- Two per machine, 300 a year: one above and one below a horizontal beam, they carry a laser marker's column along it.
- Datum: middle of the front edge, on the face that meets the guide blocks.
- Guide blocks: two, 61.4 long, centred at x = ±48, y = 53; each has four M4 threads on 26 × 26, 6 deep.
- Front plate, at y = 0: M6 screws at x = −60, 0, 60, 6 mm from the datum face.
- Rear plate, at y = 127: M6 screws at x = ±35, same height.
- The beam's front face is at y = 3.
- Side covers, 160 mm apart: M5 at y = 18 and 108, 6 mm from the datum face.
- A terminal strip on the upper one: M4 at x = ±46, y = 98.
- Load: 120 N m, tipping the column forward, shared as a push and a pull between the two, 194 mm apart.

The two plates and these two pieces form a ring round the beam. Each saddle mostly carries push or pull in its own plane: 120/0.194 = 620 N, or about 205 N for each front screw.

I mill it from 6061 plate, 160 × 127 × 12. The width covers both blocks, which span 157 mm. The depth puts the front plate 3 mm clear of the beam. Twelve millimetres leave 3 mm of metal on each side of the M6 threads in the edges, and those threads run 13 deep.

The block screws' heads are sunk 5 mm. An M4 × 12 then has 7 mm of plate under its head and 5 mm of thread in the block, short of the hole's 6 mm.

All holes are symmetrical about the middle. The lower saddle can thus be the same piece turned over, which saves a second program and jig. Black anodising finishes it.

The model, in build123d:

```python
"""Saddle. Its seat is z = 0 and its front edge y = 0; the lower one is the same piece turned over."""

from build123d import *

RIGHT = (1, 0, 0)
LEFT = (-1, 0, 0)
BACK = (0, 1, 0)
FRONT = (0, -1, 0)
UP = (0, 0, 1)
BELOW = (Align.CENTER, Align.CENTER, Align.MAX)
CUT = Mode.SUBTRACT


def pm(size, middle=0):
    return middle - size, middle + size


def grid(us, vs):
    return [(u, v) for u in us for v in vs]


def row(count, pitch, middle=0):
    return [middle + (k - (count - 1) / 2) * pitch for k in range(count)]


PITCH = {3: 0.5, 4: 0.7, 5: 0.8, 6: 1, 8: 1.25, 10: 1.5, 12: 1.75}
CLEAR = {3: 3.4, 4: 4.5, 5: 5.5, 6: 6.6, 8: 9, 12: 13}
COUNTERBORE = {4: 8, 5: 10, 6: 11, 8: 14}
SINK = {4: 5, 5: 5.5, 6: 6.5, 8: 8.5}
BLOCK_HOLE = 13
PLATE_T = 12
NUT_HEIGHT = 44
SUPPORT_HEIGHT = 24
UPRIGHT_D = 120
UPRIGHT_Y = 940
BEAM_Y = UPRIGHT_Y - UPRIGHT_D / 2
BEAM_WEB = 56
BEAM_RAIL = 50
X_SCREW_Y = BEAM_Y + BEAM_WEB + SUPPORT_HEIGHT
COLUMN_Y = 785
COLUMN_W = 160
HALF = COLUMN_W / 2
X_BLOCKS = pm(48)
SADDLE_Y0, SADDLE_Y1 = COLUMN_Y + HALF + PLATE_T, X_SCREW_Y + NUT_HEIGHT
SADDLE_FRONT, SADDLE_REAR, SADDLE_SIDE, JUNCTION_SCREWS = row(3, 60), pm(35), (895, 985), [(x, 975) for x in pm(46)]


def place(origin, way=UP, across=None):
    return Location(Plane(origin, x_dir=across or (BACK if way[0] else RIGHT), z_dir=way))


def top(z, points):
    return [place((x, y, z), UP) for x, y in points]


def right(x, points):
    return [place((x, y, z), RIGHT) for y, z in points]


def left(x, points):
    return [place((x, y, z), LEFT) for y, z in points]


def back(y, points):
    return [place((x, y, z), BACK) for x, z in points]


def front(y, points):
    return [place((x, y, z), FRONT) for x, z in points]


def shifted(points, u, v):
    return [(a + u, b + v) for a, b in points]


def block_holes(us, vs):
    return [p for u, v in grid(us, vs) for p in grid(pm(BLOCK_HOLE, u), pm(BLOCK_HOLE, v))]


def drill(spots, d, depth, lead_in=0):
    with Locations(*spots):
        Cylinder(d / 2, depth, align=BELOW, mode=CUT)
        if lead_in:
            Cone(d / 2, d / 2 + lead_in, lead_in, align=BELOW, mode=CUT)


def clear(spots, m, depth, sink=0):
    drill(spots, CLEAR[m], depth)
    if sink:
        drill(spots, COUNTERBORE[m], sink)


def tap(spots, m, depth):
    """A blind thread; its core goes three pitches deeper."""
    drill(spots, m, depth)
    drill(spots, round(m - PITCH[m] + 0.01, 1), depth + 3 * PITCH[m])


def block(xs, ys, zs, mode=Mode.ADD):
    with Locations((min(xs), min(ys), min(zs))):
        Box(*(abs(b - a) for a, b in (xs, ys, zs)), align=Align.MIN, mode=mode)


SADDLE_BLOCK_SCREWS = block_holes(X_BLOCKS, (BEAM_Y + BEAM_RAIL,))

deep, mid = SADDLE_Y1 - SADDLE_Y0, PLATE_T / 2
sides = [(y - SADDLE_Y0, mid) for y in SADDLE_SIDE]
with BuildPart() as part:
    block(pm(HALF), (0, deep), (0, PLATE_T))
    clear(top(PLATE_T, shifted(SADDLE_BLOCK_SCREWS, 0, -SADDLE_Y0)), 4, PLATE_T, SINK[4])
    drill(top(PLATE_T, shifted(JUNCTION_SCREWS, 0, -SADDLE_Y0)), 4, PLATE_T)
    tap(front(0, grid(SADDLE_FRONT, (mid,))) + back(deep, grid(SADDLE_REAR, (mid,))), 6, 13)
    tap(right(HALF, sides) + left(-HALF, sides), 5, 10)

result = part.part
```
